For the turn axis of a wafer robot, 300 rotors a year must carry twenty magnets, 22 x 13.6 x 3.5 mm and of 1.1 T, and give 6 N m to a 25 mm shaft through a key 8 mm wide and 16 mm long with round ends, standing 1.9 mm proud. Heights count from the bearing's inner ring, on which the rotor stands; a 33 mm sleeve under a lock nut clamps it from above at 21.8 mm, an encoder scale of 76 x 50 x 3 mm hangs from a seat at 9.8 mm on three M3 screws on 60 mm, and the magnets lie from 17.8 to 39.8 mm with their crowns on 94 mm. Fixed parts leave a 37.5 mm bore up to 4 mm, 56 mm up to 5.8 mm and 94.9 mm above, all at 1e-7 mbar with bakes at 80 °C.

One turned piece of 430 stainless serves as hub and as the magnets' return path: it is magnetic, and needs no coating in the vacuum. The ring behind the magnets is 5.5 mm thick, from a 76 mm bore to twenty milled flats 87 mm across, and carries at most 1.1 x 6.8 / 5.5 = 1.4 T. The magnets stand on a 1 mm lip.

The cup opens upward, so the sleeve and its nut can be reached. Downward, a slim hub of 33 mm goes through the fixed 37.5 mm bore with 2.25 mm all round.

Torque puts 6 / 0.0125 = 480 N on the key. Over its 8 mm of straight flank that is 480 / (8 x 1.9) = 32 MPa. The keyway is 2 mm deep and runs right through, so that a broach can cut it. Bore and scale seat are turned in one chucking, so the scale runs true.

The model, in OpenSCAD:

```openscad
// Turn rotor. Magnet yoke keyed to the inner shaft; z = 0 at the magnets' lower end.

$fn = 180;
eps = 0.01;

FIT = 0.04;
EDGE = 0.5;
FINE_EDGE = 0.3;
TOP_Z = 164;
ROOM_H = 40;  // height of each stator's room
COVER_T = 17;
WEB_Z = 85;
WEB_T = 10;
COVER_Z = TOP_Z - COVER_T;
TURN_Z = COVER_Z - ROOM_H;
STACK_H = 22;
STACK_Z = 6;
CAN_D = 96;
POLES = 20;
YOKE_D = 87;
YOKE_BORE = 76;
YOKE_WEB_T = 5;
YOKE_LIP = 1;
YOKE_SKIRT = 2;
YOKE_NECK_D = 68;
YOKE_HUB_D = 33;
MIDDLE_BEARING_BORE = 25;
CLAMP_GAP = 0.2;  // the middle bearing stands proud of the web by more than the tolerances of its width and its seat
KEY_W = 8;
KEY_HUB_DEPTH = 2;
HEAD_T = 6;
SCALE_BORE = 50;
SCALE_T = 3;
SCALE_CIRCLE = 60;
SCALE_GAP = 1;
SCALE_PILOT_H = 2;
WEB_TOP_Z = WEB_Z + WEB_T;
TURN_STACK_Z = TURN_Z + STACK_Z;
TURN_SCALE_Z = WEB_TOP_Z + HEAD_T + SCALE_GAP + SCALE_T;
TURN_WEB_Z = TURN_STACK_Z - YOKE_LIP + YOKE_WEB_T;
CLAMP_Z = WEB_TOP_Z + CLAMP_GAP;

SCALE_SCREW_D = 3;
SCALE_SCREW_PITCH = 0.5;
SCALE_SCREW_COUNT = 3;
SCALE_THREAD_DEPTH = 6;

function toward(from, to, distance) = from + distance * (to - from) / norm(to - from);

// The half section of a turned piece from its corners [diameter, z] or [diameter, z, chamfer].
module half_section(corners) {
    n = len(corners);
    spots = [for (c = corners) [c[0] / 2, c[1]]];
    polygon([
        for (k = [0 : n - 1])
            each (len(corners[k]) == 3
                ? [for (j = [k + n - 1, k + 1]) toward(spots[k], spots[j % n], corners[k][2])]
                : [spots[k]])
    ]);
}

// Blind threads from below, with the tap drill three pitches deeper.
module tapped(d, pitch, thread_depth) {
    translate([0, 0, -eps]) {
        cylinder(d = d, h = thread_depth + eps);
        cylinder(d = d - pitch, h = thread_depth + 3 * pitch + eps);
    }
}

// One flat for each magnet.
module yoke_outline() {
    rotate(180 / POLES)
        circle(d = YOKE_D / cos(180 / POLES), $fn = POLES);
}

module magnet_flats() {
    linear_extrude(STACK_H + YOKE_SKIRT + eps)
        difference() {
            circle(d = CAN_D);
            yoke_outline();
        }
}

bore = MIDDLE_BEARING_BORE;
lip = YOKE_D + 2 * YOKE_LIP;
pilot = SCALE_BORE - FIT;
top = STACK_H + YOKE_SKIRT;
foot = CLAMP_Z - TURN_STACK_Z;
scale_z = TURN_SCALE_Z - TURN_STACK_Z;
web = TURN_WEB_Z - TURN_STACK_Z;

difference() {
    rotate_extrude()
        half_section([
            [bore, foot, FINE_EDGE],
            [YOKE_HUB_D, foot, FINE_EDGE],
            [YOKE_HUB_D, scale_z - SCALE_PILOT_H],
            [pilot, scale_z - SCALE_PILOT_H, FINE_EDGE],
            [pilot, scale_z],
            [YOKE_NECK_D, scale_z, FINE_EDGE],
            [YOKE_NECK_D, -YOKE_LIP],
            [lip, -YOKE_LIP],
            [lip, top],
            [YOKE_BORE, top, EDGE],
            [YOKE_BORE, web],
            [bore, web, FINE_EDGE]
        ]);

    magnet_flats();

    // keyway
    translate([0, -KEY_W / 2, foot - eps])
        cube([bore / 2 + KEY_HUB_DEPTH, KEY_W, web - foot + 2 * eps]);

    // scale screws
    for (k = [0 : SCALE_SCREW_COUNT - 1])
        rotate(360 * k / SCALE_SCREW_COUNT)
            translate([SCALE_CIRCLE / 2, 0, scale_z])
                tapped(SCALE_SCREW_D, SCALE_SCREW_PITCH, SCALE_THREAD_DEPTH);
}
```
